Two parallel hoops of polished stainless tube carry a turning ring between them. At the top and at the bottom, a channel with guide rollers has to be held between the hoops.

- Hoop tubes: 25 mm in diameter, bent to a centreline radius of 1002 mm, 200 mm apart.
- The channel's back is flat, 170 mm long and 134 mm wide. It lies 996 mm from the hoops' centre and faces outward.
- It is held by four M6 screws on a rectangle of 144 mm along the hoops by 84 mm across.
- The bottom channel carries the ring's 140 N and, at times, a hand's 100 N.
- The part is in view indoors and isn't painted.
- Each stand has one at the top and one at the bottom: 60 a year.

The gap between the tubes is 200 − 25 = 175 mm, so a flat plate 175 mm wide fits between them and is TIG welded along both edges. Stainless 304 matches the hoops and needs no paint.

It is as long as the channel, 170 mm. Over that length the tube's centreline falls 3.6 mm. With the plate lying between 996 and 1000 mm, its mid-plane stays within 4 mm of the tube's axis, and the gap there stays under 0.7 mm.

The plate is 4 mm thick. Taken at the screws, the load is 120 N on each side, 45.5 mm from the tube: 5.5 N m on the 157 mm of section that the holes leave, or 13 MPa. The outline and four 6.6 mm holes are laser-cut.

The model, in CadQuery:

```python
"""Block plate. Its outer face lies on z = 0, 1000 mm from the hoops' centre; X runs along the hoops and Z points outward."""

import cadquery as cq

CLEAR = {2: 2.4, 3: 3.4, 4: 4.5, 5: 5.5, 6: 6.6, 8: 9}  # clearance holes
HOOP_D = 25
HOOP_Y = 100
BLOCK_L = 170
BLOCK_T = 4
CHANNEL_BOLTS = (144, 84)

result = (
    cq.Workplane("XY")
    .rect(BLOCK_L, 2 * HOOP_Y - HOOP_D)
    .rarray(*CHANNEL_BOLTS, 2, 2)
    .circle(CLEAR[6] / 2)
    .extrude(-BLOCK_T)
)
```
